Under the 2 mm deck of a small robot, one part must hold the electronics that the user reaches from above. It lies against the deck's underside, between walls 76 mm apart.

Positions are (x, y) from the deck's middle, y to the rear:
- deck screws, M3 from above: (±34, −51), (±34, 50);
- a removable cover, M2.5 from above: (±24.5, −13.5), (±24.5, 44.5);
- the driver board, 65 mm square, hung below on M2.5: (±29.5, −14), (±29.5, 45);
- display and window, M2.5: (±20, 62.5), with display glass 30 x 11.5 mm between.

The board's host socket, 5 x 50.8 mm at (−24.5, 15.5), comes up through the part. With the cover off, fingers must reach the sockets on the board's front edge at y −17, and payload cables leave forward of it. Plugging in a host presses with about 40 N. We need 1,000 a year, for dry use.

All the screws come in from above or below, and loose nuts under a deck are a nuisance. So the plate itself is tapped, and that sets its thickness: 3 mm gives an M2.5 thread more than six turns and an M3 thread six. It is flat 5052 aluminium, laser-cut, drilled, tapped and anodised.

The outline is 75 x 134 mm, which leaves 0.5 mm to each wall. The middle opening, 58 x 51.4 mm, passes the host socket with 0.3 mm at each end. A neck 39 mm wide joins it to a front opening of 50 x 26 mm, so hand and cables reach the board's front edge. The neck is narrower than its neighbours because the cover's front screws stand beside it; 3.75 mm of metal remains between hole and edge.

A third opening, 31 x 12.5 mm, lets the display's glass rise towards its window. Cover and board have separate holes, so either comes off without loosening the other.

The part in CadQuery (millimetres):

```python
"""Board carrier."""

import cadquery as cq

SIDES = (1, -1)
CARRIER_SCREWS = [(s * 34, y) for s in SIDES for y in (-51, 50)]
HOST_HOLES, HOST_Y = (49, 58), 15.5  # Raspberry Pi HAT hole pattern
HOST_SCREWS = [(s * HOST_HOLES[0] / 2, HOST_Y + e * HOST_HOLES[1] / 2) for s in SIDES for e in SIDES]
WINDOW_Y = 62.5
WINDOW_SCREWS = [(s * 20, WINDOW_Y) for s in SIDES]
CARRIER, CARRIER_T, CARRIER_Y = (75, 134), 3, 8.5
CARRIER_OPENINGS = [(HOST_Y, 58, 51.4), (-34, 50, 26), (WINDOW_Y, 31, 12.5)]  # y, width, length
CARRIER_NECK = (-16, 39, 14)  # with the cover off, USB socket and card slot on the driver board's front edge are reached through it
BOARD_CORNER = 3
DRIVER = (65, 65)
DRIVER_HOLES = [(s * (DRIVER[0] / 2 - BOARD_CORNER), e * (DRIVER[1] / 2 - BOARD_CORNER)) for s in SIDES for e in SIDES]
DRIVER_SCREWS = [(x, HOST_Y + y) for x, y in DRIVER_HOLES]


def rounded_plate(y, width, length, radius):
    return (
        cq.Workplane("XY")
        .center(0, y)
        .rect(width, length)
        .extrude(CARRIER_T)
        .edges("|Z")
        .fillet(radius)
    )


carrier = rounded_plate(CARRIER_Y, *CARRIER, 3)
for y, width, length in CARRIER_OPENINGS + [CARRIER_NECK]:
    carrier = carrier.cut(rounded_plate(y, width, length, 1))

for places, d in ((CARRIER_SCREWS, 3), (HOST_SCREWS + DRIVER_SCREWS + WINDOW_SCREWS, 2.5)):  # M3, M2.5
    carrier = carrier.faces(">Z").workplane(origin=(0, 0, CARRIER_T)).pushPoints(places).hole(d)

result = carrier
```
